- Shelf between battery and electronics in a sealed box; it also keeps the battery from rattling.
- Datum: middle of the box's width, 112 mm ahead of its rear face and 1 mm above its underside; y forward, z up.
- The shaft above it is 62 mm wide, from y = -102 to 140, with 10.5 mm corners. A switch reaches back from the front to y = 132, and the shelf must lift out past it.
- It rests on ledges at z = 60, behind y = -91.5 and ahead of y = 113.5, tapped M3 at x = ±13, y = -97 and 127.
- The 1.1 kg battery lies below, with a foam pad on top that wants squeezing from 3 to 2 mm.
- Above: a board with holes at x = ±22, y = 13 and 87, and one at x = ±21, y = -76 and -14, all for M3, with live solder joints less than 3 mm over the shelf.
- Cables rise at y = 115, from a 10 mm hole in the box's floor through a well 36 mm wide, which cuts into the front ledge as far as y = 121.
- 10 a year.

Live joints stand close above the shelf, so it should insulate by itself. Glass-epoxy laminate (FR4) does that and weighs about 150 g here. At ten a year it is milled from 6 mm plate.

The outline leaves 0.5 mm to the shaft at the sides and the rear, and ends at y = 131.5, just behind the switch, so the shelf comes straight up with both boards on it. Four M3 x 12 screws hold the ends down on the ledges. Between them the shelf should press on the foam and so clamp the battery.

That takes a stiff plate. Even a soft foam, at some 5 kPa, pushes back with 45 N over the pad's 50 x 180 mm. Between screws 224 mm apart that would bow 4 mm of PA6 (1400 MPa in ordinary air), which weighs only 62 g, by over 3 mm even if the screws hold its ends quite flat, and by over 14 mm if the ends can tilt, so the foam would go nearly slack in the middle. PA6 also grows by up to 0.6% as it takes up moisture: 1.3 mm between the end screws, whose holes allow 0.4 mm, and 1.4 mm over the length, where the way out past the switch allows 1 mm. The laminate hardly swells, and 6 mm of it bows less than 0.4 mm under those 45 N even if its ends tilt. The boards stand 2 mm higher than on 4 mm plate, for which the box has room. The pad's designer is asked for a foam of 5 kPa, and no firmer, when squeezed to 2 mm; even with the shelf's bow, that presses on the battery with over three times its weight.

Threads cut in the laminate would wear out with repeated service. Eight 4.1 mm holes take brass M3 inserts instead, 4 mm long and 4 mm across the knurl. Laminate does not melt, so they are glued in flush with epoxy. Sleeves of 3 mm keep the boards off the surface.

At the cable shaft there is a slot of 30 x 12 mm, wide enough for several looms side by side. Its edges are sanded round, since cut glass fibre would chafe them.

CAD program (OpenSCAD, mm):

```openscad
// Deck.

$fn = 96;

CLEARANCE = 3.4;  // ISO 273, M3

ROOM_X = 31;
ROOM_R = 10.5;
UPPER_ROOM = -102;
DECK_Z = 60;
DECK_T = 6;  // glass-epoxy laminate, stiff enough to clamp the battery
RISER_Y = 115;
DECK_FRONT = 132;
DECK_INSERT = 4;
POWER_BOARD = [22, 37];  // half the screw spacing
ENCODER = [21, 31];
POWER_BOARD_AT = [0, 50];
ENCODER_AT = [0, -45];

function pair(size) = [-size, size];
function grid(us, vs) = [for (u = us, v = vs) [u, v]];
function on_board(board, place) = [for (p = grid(pair(board[0]), pair(board[1]))) place + p];

DECK_SCREWS = grid(pair(13), [-97, 127]);
DECK_BOARD_SCREWS = concat(on_board(POWER_BOARD, POWER_BOARD_AT), on_board(ENCODER, ENCODER_AT));

module bore(places, d) {
    for (p = places)
        translate(p) circle(d = d);
}

module rounded(w, h, r) {
    offset(r = r) square([w - 2 * r, h - 2 * r], center = true);
}

module oblong(w, h) {
    hull()
        for (x = pair((w - h) / 2))
            translate([x, 0]) circle(d = h);
}

module room(half, y0, y1, r, grow = 0) {
    translate([0, (y0 + y1) / 2])
        rounded(2 * (half + grow), y1 - y0 + 2 * grow, r + grow);
}

translate([0, 0, DECK_Z])
    linear_extrude(DECK_T)
        difference() {
            room(ROOM_X, UPPER_ROOM, DECK_FRONT, ROOM_R, -0.5);  // lifts out past the main switch
            translate([0, RISER_Y]) oblong(30, 12);
            bore(DECK_SCREWS, CLEARANCE);
            bore(DECK_BOARD_SCREWS, DECK_INSERT + 0.1);  // the inserts are glued in
        }
```
